Background: the door of a splashed control cabinet carries a foam gasket. A raised edge has to press into that foam all round.

Requirements:
- The opening is 574 mm wide and 913 mm high, with one upper corner cut off by 298 x 298 mm.
- The foam is 12 mm wide and 8 mm thick, and its middle runs 38 mm inside the opening's edge.
- With the door shut, the foam's free face would lie 22.5 mm in front of the frame's floor, on which this part stands.
- It should squeeze the foam by about 30%.
- The frame's window begins 43 mm inside the opening's edge.
- The ring must be watertight, for IP54, and must not cut the foam.
- 200 a year.

A closed ring with as few joints as possible seals best. I bend it as one hoop from 25 x 2 mm flat bar, in S235 so that it welds to the frame.

Standing 25 mm high, it goes 2.5 mm into the 8 mm foam, a squeeze of 31%. The bar's middle follows the foam's, so 5 mm of foam is left on each side for errors of door and frame. The 2 mm edge is blunt enough for the foam, and the bar stays 4 mm from the window's edge, which leaves room for a weld.

The five corners are bent about the thin side, with a 6 mm radius on the centre line. Mitred strips would need five welded corners. This hoop has a single 0.5 mm seam in the middle of the lower run, away from the bends, which is welded shut.

The model, in FreeCAD:

```python
"""Upstand. A hoop of flat bar; its seam is welded shut. The opening's lower left corner lies at x = 33, y = 301; z = 0 is the frame's floor, and z runs toward the door."""

import math
import FreeCAD as App
import Part
from FreeCAD import Vector


class DOOR:
    left = 33
    right = 607
    bottom = 301
    top = 1214
    corner = 298


class UPSTAND:  # it stands on the frame and presses into the door's gasket
    inset = 38
    t = 2
    high = 25
    bend = 6
    seam = 0.5


def door_corners(inset):
    d = DOOR
    left, right, bottom, top = d.left + inset, d.right - inset, d.bottom + inset, d.top - inset
    corner = d.corner - inset * (2 - math.sqrt(2))
    return [(left, bottom), (right, bottom), (right, top - corner), (right - corner, top), (left, top)]


def upstand_block(offset):
    """The block within the upstand's centre line, or within the line that far inside it."""
    points = [Vector(x, y, 0) for x, y in door_corners(UPSTAND.inset + offset)]
    outline = Part.Face(Part.makePolygon(points + points[:1]))
    block = outline.extrude(Vector(0, 0, UPSTAND.high))
    uprights = [e for e in block.Edges if e.BoundBox.ZLength > UPSTAND.high / 2]
    return block.makeFillet(UPSTAND.bend - offset, uprights)


UPSTAND_SEAM = Vector((DOOR.left + DOOR.right) / 2, DOOR.bottom + UPSTAND.inset, 0)

u = UPSTAND
hoop = upstand_block(-u.t / 2).cut(upstand_block(u.t / 2))
seam = Part.makeBox(u.seam, 2 * u.t, u.high, UPSTAND_SEAM - Vector(u.seam / 2, u.t, 0))

result = hoop.cut(seam)
Part.show(result)
```
